- Front half of a pipette's handle, held in the hand and wiped with 70% ethanol; 3,000 a year. Grip: at most 42 mm across.
- Datum: drive axis at the handle's underside; sizes and heights in mm.
- Rear half: joint through the axis up to 84, then leaning back 0.46 per mm. Its 2 mm screws arrive at ±11 (heights 24 and 92.5) and ±12.5 (154.5).
- Drive spine: 15 waist, 2.35 long, from the underside up; the 17 shoulder below it pushes up with 100 N. Lugs on the lowest screws: 2.4 thick. Motor ears: 28.2 wide at 41.
- Face panel: 38 x 64, leaning back 35°, lower edge 6.5 ahead, at 107.
- Ejector button: 21.8 wide, stem 17 x 7, underside at 94.5; must stop after 5 under 45 N. Its 3 mm rod runs down 12.5 ahead of the axis.
- Charging jack: 3.5 nose in the joint's right side at 111.
- Display: 34.6 x 16, centred 43 up the panel from its lower edge, front 0.5 behind the panel's back.
- Grip board: front 11.8 behind the axis, top at 95. It is screwed to the spine only at 8 and 34.5, and the start button pushes it forward at 72, so it needs a rest at 92.5.

This half has to locate the drive, the panel and the ejector, and still fit a hand. I mould it in ABS and part it along the joint.

- **Walls:** 2.1 mm. At the motor's ears the grip is 33 mm wide outside, which leaves 28.8 mm for 28.2 mm.
- **Spine:** the floor closes round the waist with half of a 15.1 mm hole. The shoulder presses on both halves, over about 44 mm² beside the rod's slot: 100 / 44 = 2.3 MPa.
- **Ejector:** a pocket with its floor at 89.5 mm stops the button after 5 mm.
- **Panel:** it lies in a recess on a ledge 1.2 mm thick. Recess and pocket both open forward, along the mould's pull, so neither needs a slide.
- **Joint:** a lip 0.95 mm thick stands 1.2 mm past it and keeps the halves from shifting sideways. The screws bite in 4.4 mm bosses.

The model, in FreeCAD:

```python
"""Front shell."""

import math

import FreeCAD as App
import Part
from FreeCAD import Vector

DRAFT, SHUT_OFF = 0.6, 3
PILOT_D = 1.7
BOSS_D = 4.4
EJECT = 5
THREAD_D = 15
ROD_D = 3
ROD_Y = -12.5
WALL = 2.1
LIP = 1.15
LEAN = 35
HANDLE_ROWS = [  # height, half width, front, back, squareness in front and behind
    (-12, 14.6, -17, 18.4, 0.75, 0.65), (0, 15.5, -17.3, 19, 0.75, 0.65), (12, 16.2, -17.5, 19.5, 0.75, 0.65),
    (25, 16.7, -17.7, 19.7, 0.75, 0.65), (38, 16.8, -17.7, 19.6, 0.75, 0.65), (50, 15.9, -17.6, 19.2, 0.75, 0.65),
    (62, 14.4, -17.5, 18.8, 0.75, 0.65), (71, 13.4, -17.5, 18.7, 0.75, 0.65), (79, 13.2, -17.6, 19.3, 0.76, 0.65),
    (85, 14.5, -17.8, 20.8, 0.8, 0.66), (91, 16.5, -18.1, 23.7, 0.85, 0.73), (98, 18.7, -13.8, 28, 0.9, 0.81),
    (107, 20.8, -7, 34.2, 0.93, 0.83), (116, 22.4, -1.8, 40.5, 0.95, 0.82), (125, 23.4, 3.5, 46.6, 0.95, 0.8),
    (134, 23.8, 9.4, 52.1, 0.95, 0.78), (142, 23.7, 15.3, 54.2, 0.95, 0.76), (149, 22.4, 20.9, 52.7, 0.95, 0.72),
    (154.5, 20.2, 25.6, 49.1, 0.95, 0.7), (158, 17, 28.7, 45.2, 0.95, 0.7), (160.4, 12, 30.7, 41, 0.9, 0.7),
    (161.3, 4, 33.8, 37.2, 0.8, 0.7)]
SEAM_KNEE, SEAM_SLOPE = 84, 0.46
FACE = App.Placement(Vector(0, -6.5, 107), App.Rotation(Vector(1, 0, 0), 90 - LEAN))
LUG_Z, LUG_T, SHELL_SCREW_X, UPPER_SCREW_Z = 24, 2.4, (-11, 11), 92.5
CROWN_SCREW_X, CROWN_SCREW_Y, CROWN_SCREW_Z = (-12.5, 12.5), 38.3, 154.5
POCKET_Z, POCKET_W, POCKET_Y = 89.5, 22.4, -7.8
BUTTON_Z = 87
STEM_W = 17
STEM_T = 7
STEM_H = POCKET_Z + EJECT - BUTTON_Z
GRIP_BOARD_Y = 11.8
PANEL_EDGE = [(0, 0), (6, 0.8), (11, 3.8), (15.3, 11), (18, 22), (19, 40), (18.5, 52), (16, 58.5), (10, 62.8), (0, 64)]
PANEL_BACK, LEDGE = -1.5, 1.2
WINDOW_V = 43
DISPLAY_W, DISPLAY_H = 34.6, 16
BOARD_FRONT = -7
BOARD_T = 1.6
BOARD_BACK = BOARD_FRONT - BOARD_T
JACK_AT = (18.6, 14, BOARD_BACK - 4.6)
JACK_D = 3.5
JACK = FACE.multVec(Vector(*JACK_AT))


def prism(points, way):
    """A straight body on a polygon."""
    return Part.Face(Part.makePolygon([*points, points[0]])).extrude(way)


def round_corners(solid, y, r):
    """Fillet the upright edges that stand at this y."""
    edges = [e for e in solid.Edges
             if e.BoundBox.XLength < 0.001 and e.BoundBox.YLength < 0.001 and abs(e.CenterOfMass.y - y) < 0.001]
    return solid.makeFillet(r, edges)


def post(y, x, z, d, length, taper=DRAFT):
    """A round boss or hole that runs to the front and narrows on its way, or widens if the taper is negative."""
    end = d / 2 - length * math.tan(math.radians(taper))
    return Part.makeCone(d / 2, end, length, Vector(x, y, z), Vector(0, -1, 0))


def pad(y, x, z, w, h, length, taper=DRAFT):
    """An oblong boss that runs to the front and narrows on its way, or widens if the taper is negative."""
    grow = -length * math.tan(math.radians(taper))
    return Part.makeWedge(x - w / 2 - grow, y - length, z - h / 2 - grow, z - h / 2, x - w / 2,
                          x + w / 2 + grow, y, z + h / 2 + grow, z + h / 2, x + w / 2)


def seam(z):
    """Where the shells meet at this height."""
    return max(0, (z - SEAM_KNEE) * SEAM_SLOPE)


def faired(rows):
    """Twice as many rows, on fair curves."""
    fine = [[p + (q - p) * t for p, q in zip(a, b)] for a, b in zip(rows, rows[1:]) for t in (0.25, 0.75)]
    return [rows[0], *([(a + 2 * b + c) / 4 for a, b, c in zip(*three)] for three in zip(fine, fine[1:], fine[2:])), rows[-1]]


def handle_section(z, half, front, back, mid, squareness):
    def quarter(y, full):
        corner = Part.BezierCurve()
        corner.setPoles([Vector(half, mid, z), Vector(half, mid + full * (y - mid), z), Vector(full * half, y, z), Vector(0, y, z)])
        return corner.discretize(Number=6)

    right = quarter(back, squareness[1])[::-1] + quarter(front, squareness[0])[1:]
    points = right + [Vector(-v.x, v.y, v.z) for v in right[-2:0:-1]]
    curve = Part.BSplineCurve()
    curve.interpolate(Points=points, PeriodicFlag=True, Parameters=[float(i) for i in range(len(points) + 1)])
    return Part.Wire([curve.toShape()])


def handle_form(inset=0):
    """The outside of the handle, or a body that lies so far inside it."""
    rows, sections = faired(HANDLE_ROWS), []
    for i, (z, half, front, back, *squareness) in enumerate(rows):
        below, above = rows[max(i - 1, 0)], rows[min(i + 1, len(rows) - 1)]
        slopes = [(above[k] - below[k]) / (above[0] - below[0]) for k in (1, 2, 3)]
        rise = inset * math.sin(math.atan(slopes[0]))
        sizes = [v + s * rise + way * inset * math.hypot(1, s) for v, s, way in zip((half, front, back), slopes, (-1, 1, -1))]
        sections.append(handle_section(z + rise, *sizes, seam(z), squareness))
    form = Part.makeLoft(sections, True, False, False, 8)
    # draft of the floor
    lean = 30 * math.tan(math.radians(DRAFT))
    floor = [(-30, -30), (30, -30), (30, inset + lean), (0, inset + 0.01), (-30, inset + lean)]
    return form.cut(prism([Vector(-30, y, z) for y, z in floor], Vector(60, 0, 0)))


def behind_seam(shift=0):
    outline = [(0, -40), (120, -40), (120, 200), (seam(200), 200), (0, SEAM_KNEE)]
    return prism([Vector(-60, y + shift, z) for y, z in outline], Vector(120, 0, 0))


def shell_screws():
    """For each screw: x, z and the end of the front boss."""
    pairs = ((SHELL_SCREW_X, LUG_Z, -LUG_T / 2), (SHELL_SCREW_X, UPPER_SCREW_Z, seam(UPPER_SCREW_Z)),
             (CROWN_SCREW_X, CROWN_SCREW_Z, CROWN_SCREW_Y))
    return [(x, z, front) for places, z, front in pairs for x in places]


def panel_outline(height, grow=0, stretch=0):
    """The panel's edge, at this height over the face."""
    length, half = PANEL_EDGE[-1][1], max(x for x, v in PANEL_EDGE)
    right = [(x * (1 + grow / half), v * (1 + (2 * grow + stretch) / length) - grow - stretch) for x, v in PANEL_EDGE]
    points = right + [(-x, v) for x, v in right[-2:0:-1]]
    curve = Part.BSplineCurve()
    curve.interpolate(Points=[FACE.multVec(Vector(x, v, height)) for x, v in points], PeriodicFlag=True)
    return Part.Wire([curve.toShape()])


def button_pocket(grow=0, floor=0):
    half, back = POCKET_W / 2 + grow, POCKET_Y + grow
    outline = [(-half - 0.3, -35), (half + 0.3, -35), (half, back), (-half, back)]
    pocket = prism([Vector(x, y, POCKET_Z - floor) for x, y in outline], Vector(0, 0, 18 + floor))
    return round_corners(pocket, back, 5 + grow)


def stem_way():
    """The way of the ejector button's stem through the pocket's floor and down the waist."""
    half, front = STEM_W / 2 + 0.25, POCKET_Y - STEM_T - 0.55
    outline = [(-half, front), (half, front), (half + 0.15, POCKET_Y + 3), (-half - 0.15, POCKET_Y + 3)]
    way = prism([Vector(x, y, POCKET_Z - STEM_H - 0.5) for x, y in outline], Vector(0, 0, 2 * STEM_H))
    way = round_corners(way, front, 3.65)
    shut_off = App.Placement(Vector(0, front, POCKET_Z), App.Rotation(Vector(1, 0, 0), SHUT_OFF))
    return way.cut(Part.makeBox(40, 40, 20, Vector(-20, -20, 0)).transformed(shut_off.toMatrix()))


def panel_recess():
    outlines = [panel_outline(PANEL_BACK, 0.1), panel_outline(PANEL_BACK + 6, 0.2, 6 * math.tan(math.radians(LEAN)))]
    return Part.makeLoft(outlines, True, True)


def seam_openings():
    """Ways through the seam for the spine, the ejector rod and the charger's plug."""
    spine = Part.makeCylinder((THREAD_D + 0.1) / 2, WALL + 2, Vector(0, 0, -1))
    half, end = ROD_D / 2 + 0.3, ROD_Y - ROD_D / 2 - 0.3
    outline = [(-half, end), (half, end), (half + 0.8, 0), (-half - 0.8, 0)]
    rod = prism([Vector(x, y, -1) for x, y in outline], Vector(0, 0, WALL + 2))
    rod = round_corners(rod, end, 1.7)
    size = JACK_D + 0.5
    plug = Part.makeBox(8, size, size, JACK - Vector(1, size / 2, size / 2))
    plug = plug.makeFillet(1.6, [e for e in plug.Edges if e.BoundBox.XLength > 7])
    return spine.fuse(rod).fuse(plug)


# ledge under the panel and wall round the button
solid_behind = Part.makeBox(60, 90, 10, Vector(-30, 34 - 45, PANEL_BACK - LEDGE)).transformed(FACE.toMatrix())
solid_behind = solid_behind.fuse(button_pocket(1.6, 1.5))

lip_form = handle_form(LIP)

posts, pilots = [], []
for x, z, end in shell_screws():
    posts.append(post(end, x, z, BOSS_D, 16, taper=-1))
    pilots.append(post(end, x, z, PILOT_D - 0.05, 8))
for x in CROWN_SCREW_X:
    posts.append(pad(seam(CROWN_SCREW_Z) + 0.6, x + math.copysign(2, x), CROWN_SCREW_Z + 3.2, 6.5, 4, 8, taper=-1))
posts.append(post(GRIP_BOARD_Y, 0, UPPER_SCREW_Z, 3, GRIP_BOARD_Y - POCKET_Y, taper=-1))
bosses = posts[0].multiFuse(posts[1:]).cut(pilots).cut(button_pocket(0.8)).common(lip_form)

shell = handle_form().cut(behind_seam())
# lip
lip = lip_form.cut(behind_seam(1.2))
lip = lip.cut(Part.makeBox(8, 20, 2 * JACK_D, Vector(JACK.x - 4, 0, JACK.z - JACK_D)))
shell = shell.fuse(lip)
shell = shell.cut(handle_form(WALL).cut(solid_behind))

opening = PANEL_BACK + 0.3
half_w, half_h, middle = (DISPLAY_W + 1.2) / 2, (DISPLAY_H + 2.6) / 2, WINDOW_V - 0.7
round_display = [(-half_w, middle - half_h), (half_w, middle - half_h), (half_w, middle + half_h), (-half_w, middle + half_h)]
shell = shell.cut(Part.Face(panel_outline(opening, -1.3)).extrude(Vector(0, 2.5, 0)))
shell = shell.cut(prism([FACE.multVec(Vector(x, v, opening)) for x, v in round_display], Vector(0, 2.5, 0)))

shell = shell.fuse(bosses)
shell = shell.cut([button_pocket(), panel_recess(), seam_openings()])
shell = shell.cut(stem_way())

result = shell.removeSplitter()
Part.show(result)
```
